A lidar scans through a slot round a robot's body, and the slot's roof, the underside of a steel deck of 222 mm radius, needs a dark, even lining that also closes the joint to a light ring whose wall stands at 222.5 to 225 mm radius. From the deck's centre, with x to the left, y to the rear and angles from the front to each side, it must let through screw heads of up to 9.5 mm at 148 mm radius (40°, 94°, 148°) and 197 mm (100°, 152°), M4 screw ends at 188 mm (35.7°, 52.3°), a 48 mm air intake at (-76, 0), and 20 mm pipes at (-80, -46) and (-100.3, 107.5). Spigots of 24 mm at (±65, -73), (±116, 84) and (±122, 0) pass it too, with shoulders 2 mm below the deck to hold it; the lidar's head turns 3.6 mm under those shoulders, and 1,000 are made a year.

The lining carries nothing and is flat, so it is cut from black ABS sheet on a steel-rule die, with all its holes in one stroke.

The shoulders leave 2 mm, and the sheet is 2 mm thick. It is held only near those six spigots. At the front it reaches 134 mm past the nearest shoulders and sags by an estimated 1 mm under its own weight, which the lidar's 3.6 mm allow.

Its 224 mm radius covers the joint between deck and light ring and stays 1 mm inside the ring's outer face.

Holes of 11 mm clear the screw heads, 6.6 mm the screw ends and 21 mm the pipes. The intake keeps its full 48 mm. The spigots get 24.3 mm, a close fit that also centres the sheet.

The part in FreeCAD (millimetres):

```python
"""Roof liner."""

import math
import FreeCAD as App
import Part
from FreeCAD import Vector


def around(r, azimuth):
    return r * math.sin(math.radians(azimuth)), -r * math.cos(math.radians(azimuth))


def both(*spots):
    """Each spot, and its twin on the robot's right."""
    return [(side * x, *rest) for x, *rest in spots for side in (1, -1)]


def turned_about_z(azimuth, x, y):
    c, s = math.cos(math.radians(azimuth)), math.sin(math.radians(azimuth))
    return x * c - y * s, x * s + y * c


CLEAR = {3: 3.4, 3.5: 3.9, 4: 4.5, 5: 5.5, 6: 6.6, 8: 9}  # clearance holes
SEAM = 0.3
LINER_T = 2
ROOF_LINER_R = 224
HEAD_ROOM = 11  # holes in the liners, round screw heads
INTAKE_D = 48
SLOT_POSTS = both((65, -73), (116, 84))
SPIGOT_D = 24
CABLE_TUBES = both((122, 0))
SPILL_R, SPILL_AZIMUTH = 147, -137
PIPES = [(-80, -46), around(SPILL_R, SPILL_AZIMUTH)]
PIPE_HOLE = 21
GRILLE_AT = 44
PILLARS = both(around(197, 100), around(197, 152))
SPEAKER_FOOT_SCREWS = (54, 186)
HOUSING_POST_R, HOUSING_POST_AT = 148, (40, 94, 148)
HOUSING_POSTS = both(*[around(HOUSING_POST_R, a) for a in HOUSING_POST_AT])
RISER_AT = (-76, 0)


def holes(spots, d):
    return [Part.makeCylinder(d / 2, LINER_T + 2, Vector(x, y, -1)) for x, y in spots]


SPEAKER_BRACKET_SCREWS = [turned_about_z(a, x, y) for a in (GRILLE_AT, -GRILLE_AT) for x, y in both((SPEAKER_FOOT_SCREWS[0] / 2, -SPEAKER_FOOT_SCREWS[1]))]

liner = Part.makeCylinder(ROOF_LINER_R, LINER_T)
liner = liner.cut(
    holes(HOUSING_POSTS + PILLARS, HEAD_ROOM)
    + holes(SPEAKER_BRACKET_SCREWS, CLEAR[6])
    + holes([RISER_AT], INTAKE_D)
    + holes(PIPES, PIPE_HOLE)
    + holes(SLOT_POSTS + CABLE_TUBES, SPIGOT_D + SEAM)
)

result = liner
Part.show(result)
```
